The user of a splash-proof micrometer changes its coin cell from the back, with a coin, by removing this cap. Heights run inward from the seat on the steel case, which lies in a 24 mm recess. An O-ring, 18 mm in bore with a 1.5 mm cord, lies in a groove 22 mm across and 1.15 mm deep; an M18 x 0.75 thread follows, from 1.15 to 4.2 mm. The cell is 16 mm across, and its outer face must be held at 5.2 mm against a light contact spring. A holder surrounds it, with a mouth of 17.6 mm at 4.4 mm that narrows to 16.4 mm at 5.2 mm. The gauge rests on its barrel, 3.3 mm outside the seat, and the cap must not lift it off the bench. Protection is to IP54, for 20,000 gauges a year.

ABS is cheap to mould and doesn't corrode in coolant. The M18 x 0.75 thread is turned afterwards, which avoids side slides in the mould and their seam across the thread.

The flange is 23.5 mm across, so it covers the O-ring's groove and lands on the metal round it. That contact sets the squeeze at (1.5 - 1.15)/1.5 = 23 %, however hard the user turns. The flange is 3.3 mm thick and ends level with the barrel's back, which gives the gauge a second rest on the bench.

Inside the thread a nose, 15.5 mm across at its end, enters the holder and stops at 5.2 mm. It bears on the cell near its rim. The cap is hollow, about 13 mm across, to keep the wall under the thread near 2 mm and avoid sink marks.

The coin slot is 2 mm wide and 1.6 mm deep, with a curved floor that fits a coin's edge. It leaves 1.4 mm of plastic beneath, so the cap stays closed to coolant.

The model, in FreeCAD:

```python
"""Cell cap. z runs inward from the cap's outer face, so the seat is at z = 3.3.

The constants that end in _Z are heights from the barrel's axis; shifted() brings them to the outer face.
"""

import FreeCAD as App
import Part
from FreeCAD import Vector

BARREL_R = 11.5
FLOOR_Z = -4
CELL_Z = -3
CAP_D = 23.5
CAP_SEAT_Z = -8.2
CAP_THREAD = 18
CAP_BORE = 13.2
CAP_FLOOR = 3
CAP_THREAD_Z, CAP_NOSE_D = FLOOR_Z - 0.2, 15.6


def shifted(outline, origin):
    return [(d, z - origin) for d, z in outline]


CAP = shifted([(CAP_D - 0.8, -BARREL_R), (CAP_D, -BARREL_R + 0.4), (CAP_D, CAP_SEAT_Z),
               (CAP_THREAD, CAP_SEAT_Z), (CAP_THREAD, CAP_THREAD_Z - 0.5), (CAP_THREAD - 2 * 0.5, CAP_THREAD_Z),
               (CAP_NOSE_D, CAP_THREAD_Z), (CAP_NOSE_D - 0.1, CELL_Z)], -BARREL_R)


def turned(outline):
    """A round piece from an outline of diameters and heights."""
    corners = [(0, outline[0][1]), *outline, (0, outline[-1][1])]
    points = [Vector(d / 2, 0, z) for d, z in corners]
    face = Part.Face(Part.makePolygon(points + points[:1]))
    return face.revolve(Vector(0, 0, 0), Vector(0, 0, 1), 360)


bore = turned([(CAP_BORE - 0.15, CAP_FLOOR), (CAP_BORE, CAP[-1][1])])

# coin slot
slot = Part.makeCylinder(11, 2, Vector(0, -1, 1.6 - 11), Vector(0, 1, 0))

result = turned(CAP).cut(bore).cut(slot)
Part.show(result)
```
